Each pole of a contactor has a sprung copper contact on a steel rocker. This bracket holds rocker and spring, and swings with the armature.

- It seats on an insulating pad 44 mm wide, with one M6 hole and two more 18 mm above it, 17 mm apart.
- The rocker's heel bears on the bracket 33 mm out from the pad and 31 mm below the lower hole. A tongue, 10 × 3 mm, points down through the bracket there and keeps the heel in place.
- From the heel the contact runs outward, rising at 27°. Along it and square to it, the open contact, 20 mm wide, rests 40 mm out and 20 mm up. The spring's upper seat is 19.5 mm out and 76 mm up, and has a 6 mm press-fit shank.
- The spring is 23 mm across. With the contact open it pushes 94 N, on a line 35 mm from the heel.
- A cable sleeve comes within 23 mm of the centre line on one side.
- Up to 200 operations an hour, in dust.
- 3,000 a year.

The spring pushes between an upper seat and the rocker below, so the bracket is a C that takes this force within itself. One strip of 4 mm S235, laser-cut and bent, does it without a weld.

The lower arm leaves the upright in a wide bend, 14 mm inside, and follows the contact's 27° slope. A slot of 10.5 × 3.8 mm lets the tongue through and leaves the heel free to rock. The arm then turns up by 45° into a fork. The open contact lies in it with 0.4 mm on each side, which also keeps it straight. It rests there with 94 × 35 / 40 = 82 N.

The greatest bending is in the lower bend, about 58 mm from the spring's line: 94 × 58 / (32 × 4² / 6) = 64 MPa, low for this steel.

The strip is 32 mm wide, so it stays 7 mm from the cable sleeve. The upper hook needs only 24 mm for the 23 mm spring. Its 6 mm hole is reamed, because the spring seat is pressed in.

The model, in OpenSCAD:

```openscad
// Contact bracket. x points out from the pad and z up. The origin is on the armature's pivot,
// 37.5 mm behind the pad's face and 62 mm below its lower hole.

$fn = 96;

HEEL = [70.5, 31];
RAKE = 27;
PAD_X = 37.5;
BRACKET_T = 4;
BRACKET_W = 32;
HOOK_W = 24;
HOOK_Z = 76;
HOOK_END = 27;
KNEE_X = 21;
BRACKET_BOLTS = [[-8.5, 80], [8.5, 80], [0, 62]];
CONTACT_W = 20;
CONTACT_Z = 20;
ROCKER_T = 3;
TONGUE = 10;
SEAT_HIGH = 19.5;
SEAT_HOLE = 6;
eps = 0.01;

t = BRACKET_T;
x = PAD_X + t / 2;
top = HEEL.y + (HOOK_Z + t / 2) / cos(RAKE) + (x - HEEL.x) * tan(RAKE);
loop = HEEL.y - t / 2 / cos(RAKE) + (x - HEEL.x) * tan(RAKE);
rest = (CONTACT_Z + t / 2) * sqrt(2) - t / 2;
knee = side(KNEE_X, -t / 2);
tip = knee + (rest + 9) * [cos(RAKE + 45), sin(RAKE + 45)];

// A point of the raked arm's frame, in the side view.
function side(x, z) = HEEL + x * [cos(RAKE), sin(RAKE)] + z * [-sin(RAKE), cos(RAKE)];

function heading(a, b) = atan2(b.y - a.y, b.x - a.x);

// One edge of a strip, at a distance to the left of its middle line.
function rim(points, t, r, left) = [
    for (i = [0 : len(points) - 1])
        let (
            q = points[i],
            j = max(i, 1),
            k = min(i, len(points) - 2),
            a = heading(points[j - 1], points[j]),
            b = heading(points[k], points[k + 1]),
            bend = (len(q) > 2 ? q[2] : r) + t / 2,
            centre = [q.x, q.y]
                + bend / cos((b - a) / 2) * [-sin((a + b) / 2), cos((a + b) / 2)],
            steps = ceil((b - a) / 360 * $fn)
        )
        for (n = [0 : steps])
            let (h = a + (b - a) * n / max(steps, 1))
            centre + (bend - left) * [sin(h), -cos(h)]
];

// Section of a strip along its middle line, which bends to the left;
// r is the inside radius unless a corner names its own.
module bent(t, r, points) {
    right_rim = rim(points, t, r, -t / 2);
    left_rim = rim(points, t, r, t / 2);
    polygon(concat(right_rim, [for (i = [len(left_rim) - 1 : -1 : 0]) left_rim[i]]));
}

module strip(width, points) {
    rotate([90, 0, 0])
        linear_extrude(width, center = true)
            bent(t, t, points);
}

module rock_on_arm() {
    translate([HEEL.x, 0, HEEL.y])
        rotate([0, -RAKE, 0])
            children();
}

module fork() {
    rock_on_arm()
        translate([KNEE_X, 0, -t / 2])
            rotate([0, -45, 0])
                children();
}

// A hole that goes in along -z.
module hole(d, depth) {
    translate([0, 0, -depth - eps])
        cylinder(d = d, h = depth + 2 * eps);
}

difference() {
    union() {
        strip(BRACKET_W, [[x, top - 12], [x, loop, 14], knee, tip]);
        strip(HOOK_W, [side(HOOK_END, HOOK_Z + t / 2), [x, top], [x, top - 14]]);
    }

    // the open contact rests in this fork
    fork()
        translate([rest, -CONTACT_W / 2 - 0.4, -t])
            cube([10, CONTACT_W + 0.8, 2 * t]);

    // slot for the rocker's tongue
    rock_on_arm()
        translate([-0.2, -TONGUE / 2 - 0.25, -t - eps])
            cube([ROCKER_T + 0.8, TONGUE + 0.5, t + 2 * eps]);

    rock_on_arm()
        translate([SEAT_HIGH, 0, HOOK_Z + t])
            hole(SEAT_HOLE, t);

    for (at = BRACKET_BOLTS)
        translate([PAD_X + t, at.x, at.y])
            rotate([0, 90, 0])
                hole(6.6, t);
}
```
